The top of a micropipette's handle needs a closure that also guides the tip ejector and keeps the internal frame in when the lower end is unscrewed. Taking the handle's top as z = 0, its egg-shaped bore is 9.45 mm in radius and 18.75 mm deep behind, with a 6.4 mm wide opening in each side from z = -18.7 to -15.45; the frame's top plate is at z = -19, a 14.2 mm button slides and turns on the axis, and the grip shell leaves 11.0 mm of radius and 20.0 mm behind. The ejector, 15.4 mm behind the axis, has a 2 mm rod whose 4.5 mm collar must stop at z = -7.2 going up, and a 3.7 mm stem with ribs 6.4 by 1.4 mm, which may turn 5° at most, reaches down to -5.5 and has a 5.6 mm shoulder landing at 1.6 with up to 30 N; make 20,000 a year for 121 °C steam.

Glass-filled PP suits the steam, and injection moulding forms the closure, guide and snaps in one piece.

A domed ring with a 14.6 mm hole clears the button by 0.2 mm a side, and a 2.5 mm spigot centres it in the handle. Two legs, 6 mm wide, reach down to 0.1 mm above the frame, so the frame can't climb out. Their barbs stand 0.5 mm into the handle's openings. Bending a curved leg that far over 13 mm strains it about 1.5 × 2.1 × 0.5 / 13² = 0.9%, which it sees only at assembly.

Behind the ring a 1.6 mm roof carries a well for the ejector's stem. The well's 1.2 mm floor has a 2.3 mm hole that passes the rod but stops its collar. Two channels with 0.15 mm of play a side take the ribs and hold the stem within about 5°. The well's wall stands directly under the landing shoulder, where 30 N on about 9 mm² is 3 MPa.

The model, in FreeCAD:

```python
"""Handle cap."""

import math
import FreeCAD as App
import Part
from FreeCAD import Vector

DRAFT = 0.009  # slope of long cores, half a degree
PLAY = 0.15  # a side, between mouldings
HANDLE_L = 95
HANDLE_R = 11.1
HANDLE_ROWS = [(0, 10.9, 19.5), (22, HANDLE_R, 20), (46, HANDLE_R + 0.05, 20.3), (70, 11.05, 20.4), (HANDLE_L, 10.85, 20.4)]  # height, radius, back
BORE_R = 8.6
CAP_H, CAP_ROOF, CAP_BACK, CAP_SPIGOT = 6.5, 1.6, 19.7, 2.5
LEG_W, CATCH_Z, CATCH_H, CATCH = 6, 79.5, 3, 0.5  # the cap's barbed legs
NUT_Z = 74
NUT_PLATE = 2
BUTTON_R = 7.08
EJECTOR_STOP_Z = 87.8  # under the cap's well
EJECTOR_Y = 15.4
EJECTOR_D = 2
STEM_R = 1.85
STEM_RIB_SPAN, STEM_RIB_T = 6.4, 1.4  # two ribs on the ejector's stem keep it from turning

ORIGIN, Z_AXIS = Vector(0, 0, 0), Vector(0, 0, 1)


def section(*points):
    """A face to revolve about z, from (radius, height) points."""
    corners = [Vector(r, 0, z) for r, z in points]
    return Part.Face(Part.makePolygon(corners + corners[:1]))


def egg(half_width, back):
    """The handle's cross-section: round in front, drawn out toward the back."""
    left, right = Vector(-half_width, 0, 0), Vector(half_width, 0, 0)
    front_arc = Part.Arc(left, Vector(0, -half_width, 0), right)
    ellipse = Part.Ellipse(Vector(0, back, 0), right, ORIGIN)
    back_arc = Part.ArcOfEllipse(ellipse, -math.pi / 2, math.pi / 2)
    return Part.Face(Part.Wire([front_arc.toShape(), back_arc.toShape()]))


def bore_r(z):
    return BORE_R + DRAFT * z


def slot(span, width, z):
    """A slot's outline along x, centred on the ejector."""
    r = width / 2
    c = span / 2 - r
    y = EJECTOR_Y
    a, b = Vector(-c, y - r, z), Vector(c, y - r, z)
    d, e = Vector(c, y + r, z), Vector(-c, y + r, z)
    return Part.Wire([
        Part.LineSegment(a, b).toShape(),
        Part.Arc(b, Vector(c + r, y, z), d).toShape(),
        Part.LineSegment(d, e).toShape(),
        Part.Arc(e, Vector(-c - r, y, z), a).toShape(),
    ])


def tapered_slot(span, width, top, depth, taper=0.6):
    """A solid slot that narrows downward from its top."""
    shrink = 2 * depth * math.tan(math.radians(taper))
    return Part.makeLoft([slot(span, width, top), slot(span - shrink, width - shrink, top - depth)], True, True)


rim, hole, leg = HANDLE_ROWS[-1][1], BUTTON_R + 0.2, NUT_Z + NUT_PLATE + 0.1 - HANDLE_L
spigot, catch = bore_r(HANDLE_L) - PLAY, CATCH_Z - HANDLE_L
well, guide, stop = STEM_R + PLAY, EJECTOR_D / 2 + PLAY, EJECTOR_STOP_Z - HANDLE_L
ejector = Vector(0, EJECTOR_Y, 0)

outline = Part.makePolygon([Vector(r, 0, z) for r, z in (
    (hole + 0.8, CAP_H), (hole, CAP_H), (hole + 0.1, -CAP_SPIGOT), (spigot, -CAP_SPIGOT), (spigot, 0), (rim, 0))])
crown = Part.Arc(Vector(rim, 0, 0), Vector(rim - 0.9, 0, 3.8), Vector(hole + 0.8, 0, CAP_H)).toShape()
body = Part.Face(Part.Wire(outline.Edges + [crown])).revolve(ORIGIN, Z_AXIS, 360)

# roof over the ejector's passage
roof = egg(rim - 0.45, CAP_BACK).extrude(Vector(0, 0, CAP_ROOF))
roof = roof.cut(Part.makeCylinder(spigot, CAP_ROOF + 2, Vector(0, 0, -1)))
roof = roof.cut(Part.makeCylinder(well, CAP_ROOF + 2, ejector - Z_AXIS))

# well for the ejector button's stem; its floor stops the rod's collar
stem_well = section((guide, stop), (well + 0.85, stop), (well + 0.95, 0), (well, 0), (well - 0.07, stop + 1.2), (guide, stop + 1.2))
stem_well = stem_well.revolve(ORIGIN, Z_AXIS, 360).translated(ejector)

# two channels in the well guide the stem's ribs
channels = tapered_slot(STEM_RIB_SPAN + 2, STEM_RIB_T + 2, 0, -stop)
channels = channels.cut(Part.makeCylinder(well + 0.4, 2 - stop, Vector(0, EJECTOR_Y, stop - 1)))
grooves = tapered_slot(STEM_RIB_SPAN + 2 * PLAY, STEM_RIB_T + 2 * PLAY, CAP_ROOF, CAP_ROOF - stop - 1.2)

# two legs snap into the handle, and keep the frame in while the shaft is off
legs = section((hole + 0.1, -CAP_SPIGOT), (hole + 0.3, leg), (spigot - 0.3, leg), (spigot - 0.3, catch - CATCH_H), (bore_r(CATCH_Z) + CATCH, catch - 0.6),
               (bore_r(CATCH_Z) + CATCH, catch), (spigot - 0.3, catch), (spigot - 0.15, -CAP_SPIGOT))
legs = legs.revolve(ORIGIN, Z_AXIS, 360)
sides = [Vector(-12, y * (LEG_W / 2 + DRAFT * (z - catch)), z) for y, z in ((1, 0), (-1, 0), (-1, leg), (1, leg))]
legs = legs.common(Part.Face(Part.makePolygon(sides + sides[:1])).extrude(Vector(24, 0, 0)))

cap = body.fuse(roof).removeSplitter()
cap = cap.fuse(stem_well).fuse(channels).removeSplitter()
cap = cap.cut(grooves)
cap = cap.fuse(legs).removeSplitter()

result = cap
Part.show(result)
```
